Job: keep four battery blocks, 228 kg together, from sliding out of the open ends of a steel tray, and anchor what holds them down. One piece per end, 120 a year.

Measure lengthwise from the tray's middle, crosswise from its centre line. The blocks end at 530 mm, followed by a foam strip 18 mm high that is squeezed to 2 mm. The tray's floor ends at 570 mm. Inside, the floor is 424 mm wide, with 4 mm bend radii along both sides. Two M10 hold-down rods stand upright at 547 mm, 105 mm to either side. An M10 bolt comes up through the floor at 547 mm, 160 mm to one side, and fixes the tray to the vehicle.

Take 1 g lengthwise, 2.2 kN, for a tray that is set down hard.

Three M10 threads and a face for the foam can all sit in one bar. S235 flat, 30 x 20 mm, lies on the tray floor from 532 to 562 mm, so the rods at 547 pass through its middle and 8 mm of floor is left outside for the weld.

The 20 mm height serves twice. It backs the whole 18 mm foam strip, and it gives the rods and the bolt up to two diameters of thread, which the thin tray floor could not. The 2.2 kN push acts low on a bar that is welded along its length, so bending doesn't matter.

I saw it to 384 mm. That leaves 20 mm at each end, clear of the tray's bend radii and open to the torch. The three through holes, at -105, 105 and 160 mm, are tapped M10 and masked before painting.

The part in CadQuery (millimetres):

```python
"""Battery stop; x = 0 is the tray's centre line, y = 0 lies 547 mm from the tray's middle, z = 0 is the top of the tray's floor."""

import cadquery as cq

THICK = 20
BATTERY = (530, 210, 215)
BATTERY_PLAY = 4
TRAY_W = 2 * BATTERY[1] + BATTERY_PLAY
TRAY_BOLT_X = 160
CLAMP_XS = (-BATTERY[1] / 2, BATTERY[1] / 2)
CLAMP_BAR = (30, 20)
length = TRAY_W - 2 * THICK
width = CLAMP_BAR[0]
thickness = THICK
hole = 10
holes = [*CLAMP_XS, TRAY_BOLT_X]

result = (
    cq.Workplane("XY")
    .box(length, width, thickness, centered=(True, True, False))
    .faces(">Z")
    .workplane(origin=(0, 0, thickness))
    .pushPoints([(x, 0) for x in holes])
    .hole(hole)
)
```
